Design the pin on which the robot's washing heads hang. Eight go into each robot, 1,600 a year: four are pivots and four are stops that a head's link rests against.

Measure from the outer face of the side plate, which is 3 mm thick. The plate has a 10.2 mm hole with a flat 4.2 mm from its centre; at the stops this hole is a slot that lets the pin shift 4 mm before it is tightened. Only the plate's back is free for fixing.

The link is a sheet lying 4.9 to 7.2 mm out. It hooks over the pivot through a 10.5 mm throat, into a 15.3 mm eye. Then a loose bush, 10 mm bore and 7 mm long, is pushed on to lock it, kept by a spring clip of 1.6 mm wire made for 6 to 8 mm pins. Load is up to 150 N across the pin. Wet, gritty, and unhooked by hand every day.

One pin for both jobs saves a second part, so the stops simply carry an unused clip hole.

I turn it from 303 stainless, which stays smooth in the wet without a coating that the bush would scrape off. A 10 mm spigot, 2.8 mm long, stands in the plate. Its milled flat stops it from turning while an M5 screw from behind, with a large washer 15 mm wide and 1.2 mm thick, pulls a 16 mm collar against the face. The spigot is shorter than the plate is thick, so the screw and its washer clamp the plate. Never leave the washer out: the screw's 9.5 mm head is narrower than the 10.2 mm hole. It would catch the plate only at the flat, by 0.55 mm, pull askew and let the pin work loose.

The collar is 4 mm thick and keeps the link off the plate. Beyond it the journal is 9.9 mm: it passes the 10.5 mm throat and takes the bush. With the load 2 mm from the collar, bending stays below 5 MPa even with the M5 thread inside. The tip drops to 8 mm for the clip, whose 2 mm cross hole lies 12.1 mm out, just past the bush's end at 11 mm.

The model, in build123d:

```python
"""Head pin. A flat on its spigot keeps it from turning in the side plate."""

from build123d import *

G18, G14, G38 = 9.73, 13.16, 16.66  # ISO 228 pipe threads G1/8, G1/4 and G3/8
PITCH = {3: 0.5, 4: 0.7, 5: 0.8, 6: 1, G18: 0.907, G14: 1.337, G38: 1.337}
CORE = {3: 2.5, 4: 3.3, 5: 4.2, 6: 5, G18: 8.8, G14: 11.8}  # tap drills
LEAD = 0.5  # lead-in chamfers
SPIGOT_L = 2.8
PIN_SPIGOT, PIN_COLLAR, PIN_D, PIN_JOURNAL, PIN_TIP, PIN_TAP = 10, (16, 4), 9.9, 6.5, (8, 7.5), 10
PIN_FLAT = 4.1
R_CLIP_HOLE = 2
R_CLIP_AT = 12.1
DOWN = (Align.CENTER, Align.CENTER, Align.MAX)
X, Y, Z = Vector(1, 0, 0), Vector(0, 1, 0), Vector(0, 0, 1)


def at(point, axis=Z, across=None):
    """A place whose z runs along axis."""
    axis = Vector(axis)
    return Location(Plane(origin=point, x_dir=across or (Y if abs(axis.X) > 0.9 else X), z_dir=axis))


def outline(*corners):
    """A face through corners (x, y), or (x, y, radius) where they are rounded."""
    with BuildSketch() as sketch:
        Polygon(*[c[:2] for c in corners], align=None)
        for x, y, radius in (c for c in corners if len(c) == 3):
            fillet(sketch.vertices().sort_by_distance((x, y, 0))[0], radius)
    return sketch.sketch


def stepped(steps, start=0, lead=LEAD):
    """The half section of a shaft, from its steps (diameter, length) and cones (diameter, length, far diameter), chamfered at both ends."""
    points, z = [], start
    for d, length, *cone in steps:
        points += [(d / 2, z)] * ((d / 2, z) not in points) + [(max([d, *cone]) / 2, z + length)]
        z += length
    (first, _), (last, _) = points[0], points[-1]
    return Plane.XZ * outline((0, start), (first - lead, start), (first, start + lead), *points[1:-1], (last, z - lead), (last - lead, z), (0, z))


def tapped(d, depth):
    """A blind tapped hole down from z = 0, drilled three pitches deeper."""
    with BuildPart() as hole:
        Cylinder(d / 2, depth, align=DOWN)
        Cylinder(CORE[d] / 2, depth + 3 * PITCH[d], align=DOWN)
    return hole.part


HEAD_PIN = [(PIN_SPIGOT, SPIGOT_L), PIN_COLLAR, (PIN_D, PIN_JOURNAL), PIN_TIP]

with BuildPart() as pin:
    revolve(stepped(HEAD_PIN, -SPIGOT_L, lead=0.3), Axis.Z)
    with Locations((PIN_FLAT, 0)):
        Box(PIN_SPIGOT, PIN_SPIGOT, SPIGOT_L, align=(Align.MIN, Align.CENTER, Align.MAX), mode=Mode.SUBTRACT)
    with Locations(at((0, 0, -SPIGOT_L), -Z)):
        add(tapped(5, PIN_TAP), mode=Mode.SUBTRACT)
    with Locations(at((0, 0, R_CLIP_AT), X)):
        Hole(R_CLIP_HOLE / 2)

result = pin.part
```
